We need the outer arm of a one-stage scissor lift that raises a camera platform on a sewer crawler. It links three points on one straight line. At 0 it turns on a fixed bronze sleeve of 7.95 mm. At 150 mm it carries the sleeve on which the crossing arm turns, and at 300 mm the sleeve that slides in the platform's rail. Both of those sleeves have a 4.1 mm bore and are screwed to your part.

The crossing arm and the rails leave 6 mm between their faces, with a 0.95 mm washer on each side of the arm. The platform has a pocket over the sliding end that is 11 mm above its pin. The arm works between 11° and 55°. The worst vertical load at the sliding end is 140 N, up or down. Wet, gritty surroundings; 300 a year.

Two washers in a 6 mm gap leave 4.1 mm, so the arm is 4 mm sheet. Stainless 304 needs no coating that would use up the last 0.1 mm. A laser cuts the outline: a straight bar 20 mm wide with full round ends, 320 mm overall. The 10 mm end radius stays under the 11 mm pocket.

Bending is worst at the centre hole with the arm at 11°, where 140 N acts on 147 mm: 20.6 N·m. On a 4 by 20 mm section less a 4 mm hole that is about 78 N/mm².

The fixed end has an 8 mm hole, reamed in a jig, that turns on its sleeve. The other two points are M4 threads straight through the sheet, so each sleeve is clamped to the arm by one screw and no nut takes room in the gap. All three holes are made in one jig, since their spacing decides whether the platform stays level.

The model, in CadQuery:

```python
"""Outer arm. From its fixed pivot along x; the centre pin and the slider screw into it."""

import cadquery as cq

ARM = 300
ARM_W = 20
PLATE_T = 4
PIN_D = 8

result = (
    cq.Workplane("XY")
    .center(ARM / 2, 0)
    .slot2D(ARM + ARM_W, ARM_W)
    .extrude(PLATE_T)
    .cut(cq.Workplane("XY").circle(PIN_D / 2).extrude(PLATE_T))
    .cut(
        cq.Workplane("XY")
        .pushPoints([(ARM / 2, 0), (ARM, 0)])
        .circle(4 / 2)
        .extrude(PLATE_T)
    )
)
```
